A stepper motor stands shaft down beside a ball screw and drives it by a toothed belt. It needs a stand on the bracket below. Heights are from the bracket; sideways distances are from the motor's axis.

- Motor: NEMA 23 face, pilot 38.1 mm across and 1.6 mm high, four holes on a 47.14 mm square. It gives 0.27 N m at a stall.
- Its pulley has 24 teeth of 3 mm pitch and 26 mm flanges. The belt's middle lies 10.45 mm below the motor's face, and the upper flange ends 5.7 mm below that face.
- The screw's pulley has the belt's middle at 20.55 mm height. The belt leaves to one side only.
- Bracket: four M4 screws come up through slots, also on a 47.14 mm square. The stand slides 2 mm each way along the belt.
- Room: 30.4 mm to the cover, 31.5 mm opposite, 41 mm towards the screw.
- The motor goes in with its pulley on.
- 200 a year.

Both pulleys must run level, so the height follows from the belt: 20.55 + 10.45 = 31 mm. I mill the stand from 6061-T6 bar, feet and tunnel first, and anodise it with the threads masked.

It is a 58 mm square block with a tunnel 39 mm wide and 27 mm high cut through it. That leaves two walls 9.5 mm thick and a 4 mm roof. The pulley turns in the tunnel, 6.5 mm clear of each wall and 1.7 mm below the roof, and the belt runs out of the open end.

The walls stand along the belt, so its pull meets their full 58 mm length. At a stall the motor's torque adds 0.27/0.01146 = 23.6 N to the belt's tension.

The roof's bore is 38.2 mm. It centres the motor's pilot and lets the 26 mm pulley pass through. M4 threads, 9.5 mm deep, enter the walls from above for the motor and from below for the bracket's screws.

CAD program (build123d, mm):

```python
"""Motor mount."""

import math
from build123d import *

PITCH = {2.5: 0.45, 3: 0.5, 4: 0.7, 5: 0.8, 6: 1}
TAP_DRILL = {2.5: 2.05, 3: 2.5, 4: 3.3, 5: 4.2, 6: 5}
LONG_M4 = (4, 9.5)
EDGE_BREAK = 0.4
LEAD_IN = 0.6
CORNER_R = 3
MOTOR_HOLES = 47.14
MOTOR_MOUNT_BORE = 38.2
MOTOR_MOUNT_SIDE, MOTOR_MOUNT_H, MOTOR_TUNNEL = 58, 31, (39, 27)
UP = (0, 0, 1)
DOWN = (0, 0, -1)
ON_BASE = (Align.CENTER, Align.CENTER, Align.MIN)


def ring_of(circle, count, z=0, start=0, about=(0, 0)):
    """Points on a bolt circle."""
    turns = [math.radians(start + 360 * k / count) for k in range(count)]
    return [Vector(about[0] + circle / 2 * math.cos(t), about[1] + circle / 2 * math.sin(t), z) for t in turns]


def square_of(side, z=0, about=(0, 0)):
    """The corners of a bolt square."""
    return ring_of(side * math.sqrt(2), 4, z, 45, about)


def shifted(spots, way, by=1):
    return [Vector(spot) + Vector(way) * by for spot in spots]


def facing(spots, way, rise=0):
    """A place at each point, raised along way, with its z axis that way."""
    return [Plane(spot, z_dir=way).location for spot in shifted(spots, way, rise)]


def drill(spots, way, d, depth):
    with Locations(*facing(spots, way)):
        Cylinder(d / 2, depth, align=ON_BASE, mode=Mode.SUBTRACT)


def tap(spots, way, d, depth):
    """Blind threads, drilled three pitches deeper."""
    drill(spots, way, d, depth)
    drill(spots, way, TAP_DRILL[d], depth + 3 * PITCH[d])


def bore(spot, way, d, depth, through=False):
    """A seat with a lead-in at its mouth, and at its far end if it goes through."""
    drill([spot], way, d, depth)
    with Locations(*facing([spot], way), *facing([spot] * through, -Vector(way), -depth)):
        Cone(d / 2 + LEAD_IN, d / 2, LEAD_IN, align=ON_BASE, mode=Mode.SUBTRACT)


def break_edges(piece, axis):
    """Chamfers the outlines of the first and the last face along the axis."""
    faces = piece.faces().filter_by(axis).sort_by(axis)
    chamfer(faces[0].outer_wire().edges() + faces[-1].outer_wire().edges(), EDGE_BREAK)


with BuildPart() as mount:
    with BuildSketch():
        RectangleRounded(MOTOR_MOUNT_SIDE, MOTOR_MOUNT_SIDE, CORNER_R)
    extrude(amount=MOTOR_MOUNT_H)
    break_edges(mount, Axis.Z)
    Box(MOTOR_TUNNEL[0], MOTOR_MOUNT_SIDE, MOTOR_TUNNEL[1], align=ON_BASE, mode=Mode.SUBTRACT)
    bore((0, 0, MOTOR_MOUNT_H), DOWN, MOTOR_MOUNT_BORE, MOTOR_MOUNT_H)  # NEMA 23 pilot
    tap(square_of(MOTOR_HOLES, MOTOR_MOUNT_H), DOWN, *LONG_M4)
    tap(square_of(MOTOR_HOLES), UP, *LONG_M4)

result = mount.part
```
